A safety scanner sits in a sheet guard at the nose of a factory vehicle. This part carries both on the chassis.

Datum: vehicle centre x 0, front face y 0, ground z 0.

- It stands on the top edge of the front plate, which is 6 mm thick (y 0 to 6) and ends at z 138.5.
- The guard's foot rests at z 187, from y 5 to y 68, and is 113 mm wide. Two M5 screws hold it from above at x ±46, y 14; nobody can reach a nut from below.
- The console round it leaves an opening 120 mm wide.
- A flat cable 25 mm wide passes front to back just above the front plate, between z 145 and 158 and within 28 mm of the centre.
- Someone may press on the rear edge with 100 N.
- 40 a year, indoors.

An angle does the whole job: an upright leg on the front plate and a level shelf behind it. I laser cut it from 3 mm S235 and fold it once. It is 117 mm wide, which leaves 1.5 mm a side in the console's opening, and the shelf runs back to y 70, just past the guard's foot.

The leg is welded along the front plate's top edge. A notch 58 mm wide, open at the bottom and up to z 160, lets the flat cable through.

The notch makes the leg the weakest section, with 59 mm of width left. A press of 100 N at the rear edge acts 68.5 mm from the leg's middle and gives 6,850 / (59 x 3²/6) = 77 MPa, well under yield.

Two 6.4 mm holes take M5 clinch nuts under the shelf, so the guard's screws go in from above. The part is powder coated with the chassis.

CAD program (CadQuery, mm):

```python
"""Scanner shelf."""

import cadquery as cq

CLINCH = {3: (4.2, 6.3, 1.5), 4: (5.4, 7.9, 2), 5: (6.4, 8.7, 2), 6: (8.7, 11, 4)}  # self-clinching nuts: hole, body, height


def pairs(x, *ys):
    """Points left and right of the middle."""
    return [(side * x, y) for y in ys for side in (-1, 1)]


SEAM_Z = 139
SEAM = 1
SHELF_W, SHELF_Z, SHELF_L, SHELF_T = 117, 187, 70, 3
RIBBON_W, RIBBON_TOP = 58, 160
GUARD_SCREWS = pairs(46, 14)

bottom = SEAM_Z - SEAM / 2
bend = 2 * SHELF_T

part = (
    cq.Workplane("YZ")
    .moveTo(SHELF_L, SHELF_Z)
    .lineTo(bend, SHELF_Z)
    .tangentArcPoint((0, SHELF_Z - bend), relative=False)
    .lineTo(0, bottom)
    .lineTo(SHELF_T, bottom)
    .lineTo(SHELF_T, SHELF_Z - bend)
    .tangentArcPoint((bend, SHELF_Z - SHELF_T), relative=False)
    .lineTo(SHELF_L, SHELF_Z - SHELF_T)
    .close()
    .extrude(SHELF_W / 2, both=True)
)

ribbon = (
    cq.Workplane("XZ", origin=(0, 0, RIBBON_TOP - 20))
    .rect(RIBBON_W, 40)
    .extrude(-SHELF_T)
    .edges("|Y")
    .fillet(3)
)

result = (
    part.cut(ribbon)
    .faces(">Z")
    .workplane(origin=(0, 0, SHELF_Z))
    .pushPoints(GUARD_SCREWS)
    .hole(CLINCH[5][0], SHELF_T)
)
```
